This shaft drives the rear axle of a platform truck and carries its brake. Places are along the shaft, from the middle of the wheel it drives; the brake end is minus.

- Bronze wheel: module 4, 40 teeth, outside diameter 170, centres 100. Ratio 20:1, right-hand thread.
- Two taper roller bearings, bore 25. Their cones seat against shoulders at -84 and +84. Seals run on 25 further out.
- Brake drum: bore 22, hub from -150 to -122, 6 mm key, drawn on by an M8 end screw.
- Motor coupling: bore 24, from +120 to +146, 8 mm key.
- It goes in endways through a 52 bore.
- 1450 rpm in oil. The wheel's torque reaches 480 N m driving and 800 N m in an emergency stop.
- 20 a year.

A ratio of 20 on 40 teeth means two starts. The wheel's pitch radius is 80, so 20 is left for the worm: 40 pitch diameter, 48 over the thread, which passes the 52 bore.

The thread is 60 long. The wheel can touch it over sqrt(170² - 160²) / 2 = 28.7 either way, so 30 covers that.

In a hard stop the thrust is 800 / 0.08 = 10 kN, with 3.7 kN pushing the shafts apart. Together they bend the 25 neck beside the thread with about 170 N m, or 110 MPa. I use 42CrMo4 for that, and it lets the thread be hardened and polished to slide on bronze. The worm is turned from bar; the bearing and drum seats are ground to 0.02 of interference.

Collars of 32 locate the bearings. The drum's seat ends at -149.5, 0.5 inside the hub, so the end screw clamps the drum and not the shaft.

The seals slide on over the ends of the 25 seats. Square edges there, a step of 1.5 at -122 and 0.5 at +120, can cut the lips, and oil would then leak out beside the brake drum. So both edges have a smooth lead-in 0.5 deep and 1 long. At +120 that takes away the step. At -122 it leaves a shoulder of 24 for the drum, and a lip for 25, which is 1 to 2 smaller until it is stretched, can still catch on that. A deeper lead-in would cost the drum its shoulder, so this seal goes on over a smooth cap with a tapered nose, 25 outside, slipped over the drum's seat up to the shoulder and pulled off afterwards. The coupling's keyway is taped over while its seal goes past.

CAD program (build123d, mm):

```python
"""Worm."""

import math
from build123d import *

Z = Vector(0, 0, 1)
CUT = Mode.SUBTRACT
PITCH = {3: 0.5, 4: 0.7, 5: 0.8, 6: 1, 8: 1.25, 10: 1.5, 12: 1.75, 14: 2, 16: 2, 20: 2.5}
CONE_FIT = 0.02
WORM_MODULE = 4
WORM_STARTS = 2
WHEEL_TEETH = 40
WORM_CENTRES = 100
WORM_LEAD, CROWN_R = WORM_STARTS * math.pi * WORM_MODULE, WORM_MODULE * WHEEL_TEETH / 2
WORM_D = 2 * (WORM_CENTRES - CROWN_R)
WORM_TIP, WORM_ROOT, WORM_HALF, GROOVE_FLOOR, WORM_SEAT = WORM_D + 2 * WORM_MODULE, WORM_D - 2.4 * WORM_MODULE, 30, 2.8, 25 + CONE_FIT
KEY_W = 8
KEY_L = 22
KEY_FLOOR = 8
KEY_Z = 133
DRUM_KEY_W = 6
DRUM_KEY_L = 20
DRUM_KEY_FLOOR = 7.5
DRUM_KEY_Z = -136
DRUM_BORE, DRUM_HUB, DRUM_DRAW = 22, (-150, -122), 0.5
DRUM_SEAT = DRUM_BORE + CONE_FIT
SEAL_RAMP, SEAL_RAMP_L = 0.5, 1  # depth and length of the lead-in that spares each seal's lip; polished
WORM = [(0, DRUM_HUB[0] + DRUM_DRAW), (DRUM_SEAT, DRUM_HUB[0] + DRUM_DRAW, 0.5), (DRUM_SEAT, DRUM_HUB[1]), (WORM_SEAT - 2 * SEAL_RAMP, DRUM_HUB[1]), (WORM_SEAT, DRUM_HUB[1] + SEAL_RAMP_L), (WORM_SEAT, -84), (32, -84), (32, -76), (25, -72),
        (25, -WORM_HALF - 4), (WORM_TIP, -WORM_HALF), (WORM_TIP, WORM_HALF), (25, WORM_HALF + 4), (25, 72), (32, 76), (32, 84), (WORM_SEAT, 84), (WORM_SEAT, 120 - SEAL_RAMP_L), (23.98, 120), (23.98, 146, 0.5), (0, 146)]


def chamfered(profile):
    """A turned outline as (radius, z), with its chamfers cut."""
    corners, points = [Vector(p[0] / 2, p[1]) for p in profile], []
    for k, (p, corner) in enumerate(zip(profile, corners)):
        beside = corners[k - 1], corners[(k + 1) % len(corners)]
        size = p[2] if len(p) > 2 else 0
        spots = [corner + (other - corner).normalized() * size for other in beside] if size > 0 else [corner]
        points += [(round(spot.X, 4), round(spot.Y, 4), *[-size] * (size < 0)) for spot in spots]
    return points


def outline(points, plane=Plane.XY):
    """A sketch through corners (x, y) or (x, y, radius)."""
    with BuildSketch(plane) as sketch:
        Polygon(*[p[:2] for p in points], align=None)
        for x, y, radius in (p for p in points if len(p) > 2):
            fillet(sketch.vertices().sort_by_distance((x, y, 0))[0], radius)
    return sketch.sketch


def turned(profile, mode=Mode.ADD):
    revolve(outline(chamfered(profile), Plane.XZ), Axis.Z, mode=mode)


def boss(d, spots, way, length, mode=Mode.ADD):
    with Locations(*[Plane(spot, z_dir=way).location for spot in spots]):
        Cylinder(d / 2, length, align=(Align.CENTER, Align.CENTER, Align.MIN), mode=mode)


def drill(d, spots, way, depth):
    boss(d, spots, way, depth, CUT)


def blind(d, spots, way, depth):
    """Holes that end in the drill's point."""
    drill(d, spots, way, depth)
    with Locations(*[Plane(Vector(spot) + way * depth, z_dir=way).location for spot in spots]):
        Cone(d / 2, 0, 0.3 * d, align=(Align.CENTER, Align.CENTER, Align.MIN), mode=CUT)


def tap(m, spots, way, depth):
    """Blind threads, drilled three pitches deeper."""
    blind(round(m - PITCH[m] + 0.01, 1), spots, way, depth + 3 * PITCH[m])
    drill(m, spots, way, depth)


floor, top = WORM_ROOT / 2, WORM_TIP / 2 + 1
mouth = GROOVE_FLOOR / 2 + (top - floor) * math.tan(math.radians(20))
section = outline([(floor, -GROOVE_FLOOR / 2), (top, -mouth), (top, mouth), (floor, GROOVE_FLOOR / 2)], Plane.XZ)
groove = sweep(section, Helix(WORM_LEAD, WORM_LEAD, floor), is_frenet=True)
with BuildPart() as part:
    turned(WORM)
    for start in range(WORM_STARTS):
        for turn in range(-2, 2):
            add(Pos(0, 0, turn * WORM_LEAD) * Rot(0, 0, 360 * start / WORM_STARTS) * groove, mode=CUT)
    for seat, z, length, width in ((DRUM_KEY_FLOOR, DRUM_KEY_Z, DRUM_KEY_L, DRUM_KEY_W), (KEY_FLOOR, KEY_Z, KEY_L, KEY_W)):
        with BuildSketch(Plane.YZ.offset(seat)):
            with Locations((0, z)):
                SlotOverall(length, width, rotation=90)
        extrude(amount=10, mode=CUT)
    tap(8, [(0, 0, WORM[0][1])], Z, 20)

result = part.part
```
